At the end of a pull rod, this piece squeezes a column of disc springs in a prosthetic ankle. Take the spring column's front face as datum, with distances forwards.

The rod, 7.95 thick, has its shoulder at the datum and ends in an M6 thread that reaches 9 past it, with 7 of full thread. The column ends in a shim, 18 outside with an 8.2 hole. The surrounding bore is 18.25. At 4.8 the piece rests on a rubber ring, 16 × 9, when the spring is released. Beyond lies a cap, from 6.8 to 13.3, with an 8 mm hole and an O-ring that must always have a smooth, round surface to wipe.

Pull: 130 to 2,400 N, over a 4.4 mm backward stroke, two million times. The rod must be unscrewed from outside for service. Water reaches the front end. Make 100 a year.

The load enters by the thread: 2,400 / (π × 6 × 7 × 0.75) = 24 MPa in shear, which is modest. Rain and the O-ring settle the material, stainless 303, turned from bar and polished.

The head is 18 across, like the shim, and 4.8 thick, so it fills the space between springs and rubber ring. A 7.95 mm stub carries on through the cap to 22.8. At full stroke it has drawn back by 4.4 and still stands 5 mm out of the cap, so the O-ring never runs off its end.

The M6 thread is 10.5 deep, more than the rod's 9, so the rod's shoulder seats before its tip touches bottom. A 4 mm hexagon socket in the stub's tip takes a key from outside. The stub's wall round the thread is only about 1 mm, so the thread has to be cut true to the stub.

The model, in CadQuery:

```python
"""Spring piston. x runs forwards; the datum, the spring column's front face, is at x = 91.7 (PISTON_U)."""

import math

import cadquery as cq

PITCH = {1.6: 0.35, 2: 0.4, 2.5: 0.45, 3: 0.5, 4: 0.7, 5: 0.8, 6: 1, 8: 1.25}
LEAD = 0.3  # lead-in chamfer
TUBE_END = 102.5
ROD_TIP = 114.5
STUB_D = 8
TUBE_FLOOR = 28
ROD_PLAY = 0.05
ROD_THREAD = 6
ROD_THREAD_LEN = 9
DISC_D = 18
STACK_LEN = 62.7
WASHER_T = 0.5
PISTON_KEY, PLUG_LEN = 4, 4
BUFFER_T = 2
STACK_U = TUBE_FLOOR + WASHER_T
PISTON_U = STACK_U + STACK_LEN + WASHER_T
BUFFER_U = TUBE_END - PLUG_LEN - BUFFER_T
PISTON_T = BUFFER_U - PISTON_U


def bore(u, d, depth):
    return cq.Workplane("YZ", origin=(u, 0, 0)).circle(d / 2).extrude(depth)


def tapped(u, d, depth):
    """Blind thread, drilled two pitches deeper."""
    return bore(u, d, depth).union(bore(u, d - PITCH[d], depth + 2 * PITCH[d]))


r, stub = DISC_D / 2, STUB_D / 2 - ROD_PLAY / 2
piston = (
    cq.Workplane("XY")
    .polyline([(PISTON_U, 0), (PISTON_U, r - LEAD), (PISTON_U + LEAD, r), (PISTON_U + PISTON_T, r), (PISTON_U + PISTON_T, stub),
               (ROD_TIP - 0.6, stub), (ROD_TIP, stub - 0.6), (ROD_TIP, 0)])
    .close()
    .revolve(360, (0, 0, 0), (1, 0, 0))
    .cut(tapped(PISTON_U, ROD_THREAD, ROD_THREAD_LEN + 1.5))
)

key_r = PISTON_KEY / 2 / math.cos(math.pi / 6)
key_socket = (
    cq.Workplane("YZ", origin=(ROD_TIP, 0, 0))
    .polyline([(key_r * math.cos(i * math.pi / 3), key_r * math.sin(i * math.pi / 3)) for i in range(6)])
    .close()
    .extrude(-PISTON_KEY)
)

result = piston.cut(key_socket)
```
